The cap keeps two swinging blades on the hub of a drone's rotor, and comes off when an owner replaces one. Sizes in mm from the rotor axis, x along the hub, z up.

- The hub is 19 x 7 in plan. Two posts of 3 at x ±6 end at z 19.1, each with a 1.1 hole 3.6 deep.
- Between them a boss ends at the same height; a pip, 1.5 across at its root, rises from it to z 21.0.
- The blades' eyes end at z 18.9 and must stay free.
- When the drone is folded, a floor lies over some rotors at z 22.0.
- Each blade lifts with 0.2 N. Speed is up to 6,500 rpm, so keep it balanced.
- A small cross-head screwdriver is the only tool.
- 800,000 a year.

A flat ABS moulding, 19 x 7 mm like the hub, covers both blade eyes. It rests on the posts and boss, not on the blades, so tightening the screws leaves 0.2 mm above each eye.

Total thickness is 2.4 mm, which puts the top at z 21.5, 0.5 under the floor. Two 1.4 mm screws go through 1.6 mm holes into the posts. Their heads are about 1.2 mm high and sit in pockets 3.6 mm across and 1.3 deep, so nothing stands proud. That leaves 1.1 mm of plastic under each head, ample for 0.2 N a blade.

A third 1.6 mm hole takes the hub's pip and centres the cap; the screw holes alone would let it shift twice as far. Two narrow slots lie between the holes. The part is the same at both ends, which keeps it balanced and lets it go on either way round. The top edge is rounded by 0.5 mm.

The model, in build123d:

```python
"""Hub cap."""

import math
from collections import namedtuple
from functools import cache
from build123d import *

RIB_DRAFT = 0.6  # ribs, bosses and bores
PLAY = 0.2  # between mouldings that move
Screw = namedtuple("Screw", "d pilot clear boss")
SMALL = Screw(1.4, 1.1, 1.6, 3.4)
HUB_L = 19.0
HUB_W = 7.0
BLADE_Z = 16.7
BLADE_T = 2.2
BLADE_PIVOT = 6.0
CAP_Z, CAP_T, CAP_SEAT = BLADE_Z + BLADE_T + PLAY, 2.4, 1.1
SIDES = (1, -1)
CUT = Mode.SUBTRACT


def lean(height, draft=RIB_DRAFT):
    return abs(height) * math.tan(math.radians(draft))


def pin(at, d, tip, root, draft=RIB_DRAFT):
    """A boss or core pin of diameter d at its tip; it thickens toward its root."""
    plane = Plane((*at[:2], tip), x_dir=(1, 0, 0), z_dir=(0, 0, root - tip))
    if not draft:
        return Solid.make_cylinder(d / 2, abs(root - tip), plane)
    return Solid.make_cone(d / 2, d / 2 + lean(root - tip, draft), abs(root - tip), plane)


def bore(at, d, z0, z1):
    return pin(at, d, z0, z1, 0)


BLADE_PINS = [(s * BLADE_PIVOT, 0) for s in SIDES]


@cache
def make_hub_cap():
    """Seats on the hub's pins, so that its screws leave the blades free."""
    with BuildPart() as cap:
        with BuildSketch(Plane.XY.offset(CAP_Z)):
            SlotOverall(HUB_L, HUB_W)
        extrude(amount=CAP_T)
        fillet(cap.edges().group_by(Axis.Z)[-1], 0.5)
        with BuildSketch(Plane.XY.offset(CAP_Z + CAP_SEAT)):
            with Locations(*BLADE_PINS):
                Circle(1.8)
            with Locations((2.5, 0), (-2.5, 0)):
                SlotOverall(4.4, 1.1, rotation=90)
        extrude(amount=CAP_T, mode=CUT)
        add([bore(at, SMALL.clear, CAP_Z, CAP_Z + CAP_T) for at in BLADE_PINS + [(0, 0)]], mode=CUT)
    return cap.part


result = make_hub_cap()
```
